Needed: a link between a stepper motor and a pump rotor that are nearly, but not exactly, in line. All distances are measured forwards from the motor's face.
- Motor shaft: 8 mm, tip at 21, with a flat 3.5 mm from the axis over the last 15 mm.
- Rotor: ends in a tang 3 thick and 10 wide, tip at 24, which slides in when the head is mounted.
- A rubber cushion grips the tang: 14.7 × 7.1 outside with 2.5 corners, 9 long, front end at 32. It must be held tight all round.
- Surrounding bore: 19.6 at its narrowest. A key can reach in from above up to 16.5.
- Torque up to 1.9 N m, either way, 0.1 to 600 rpm.
- Occasional damp; no lubricant.
- 3,000 a year.

Everything here lies on one axis, so I turn it from brass bar and mill the cushion's pocket. C360 cuts quickly and doesn't rust in the damp.

The outside is 18 mm, which leaves 0.8 mm all round in the 19.6 mm bore. The pocket is 14.6 × 7 mm, 0.1 mm under the cushion, so the rubber presses in tight. At its corners 1.6 mm of wall remains.

Length follows from the neighbours. The pocket is 9 deep, from 32 back to 23, so the tang stops 1 mm short of its floor. The motor's bore is 14 deep and ends at 21, where the shaft bottoms and sets the position without a gauge. A 2 mm web stands between the two.

An M4 set screw bears on the shaft's flat, 14 mm from the motor's face, within the key's reach. It has 5 mm of thread. Its hold at 1.9 N m has to be tested.

CAD program (FreeCAD, mm):

```python
"""Coupling. Its rear end lies on z = 0, 7 mm in front of the motor's face; z runs forwards, to the rotor."""

import FreeCAD as App
import Part
from FreeCAD import Vector

MOTOR_SHAFT = 8
COUPLING_D = 18
COUPLING_L = 25
COUPLING_BORE = 14
COUPLING_SET = 7
POCKET = (14.6, 7, 2.5)
POCKET_DEEP = 9

coupling = Part.makeCylinder(COUPLING_D / 2, COUPLING_L)
coupling = coupling.makeChamfer(0.5, [e for e in coupling.Edges if isinstance(e.Curve, Part.Circle)])
bore = Part.makeCylinder(MOTOR_SHAFT / 2 + 0.01, COUPLING_BORE)

length, width, radius = POCKET
pocket = Part.makeBox(length, width, POCKET_DEEP, Vector(-length / 2, -width / 2, COUPLING_L - POCKET_DEEP))
pocket = pocket.makeFillet(radius, [e for e in pocket.Edges if e.BoundBox.ZLength > POCKET_DEEP / 2])

set_screw = Part.makeCylinder(2, COUPLING_D, Vector(0, 0, COUPLING_SET), Vector(0, 1, 0))  # M4

coupling = coupling.cut(bore).cut(pocket).cut(set_screw)

result = coupling
Part.show(result)
```
